The tilt of a small machine table is read where a moving head passes a fixed scale. Design the pointer on the head.

Take the hinge axis as datum, with the head level. The head's flat side has an M3 tapped hole 44.5 mm out from the hinge and 5.5 mm above it, for a pan screw with a 7 mm washer. The scale is a curved strip of 35.8 mm outside radius, and its edge starts 0.2 mm from the head's side. Its zero line is level with the hinge, and its lines are one degree apart. The pointer must never rub on the strip from 0 to 90 degrees, and the fitter must be able to set it to zero. It carries no load but meets chips and coolant. We build 3,000 a year.

One degree at the scale's edge is only 0.62 mm, so the tip must be narrow and close. I cut the pointer from 0.8 mm stainless 304 by laser: it needs no coating and no bend, only tumbling to take off the burrs.

The strip starts only 0.2 mm from the head, so a 0.8 mm pointer lies partly in the strip's path and must end outside its radius. From hole to tip is 10 mm. Set with its tip level with the hinge, its nearest corner lies at a radius of about 36.07 mm, leaving 0.27 mm to the scale.

The tip is 0.3 mm wide, about half a degree. The tail widens to 8 mm, enough to back the 7 mm washer. A 3.4 mm hole clears the M3 screw; with the screw slack, the pointer swings to zero.

The part in CadQuery (millimetres):

```python
"""Pointer."""

import cadquery as cq

CLEAR = {3: 3.4, 4: 4.5, 5: 5.5, 6: 6.6}
STRIP_T = 0.8
PAN_M = 3
POINTER_L = 10
POINTER_SIDE = [(4, 4), (-1, 4), (-7, 2), (-POINTER_L, 0.15)]  # from its screw
POINTER_OUTLINE = POINTER_SIDE + [(x, -y) for x, y in POINTER_SIDE[::-1]]

pointer = (
    cq.Workplane("XY")
    .polyline(POINTER_OUTLINE)
    .close()
    .moveTo(0, 0)
    .circle(CLEAR[PAN_M] / 2)
    .extrude(STRIP_T)
)

result = pointer
```
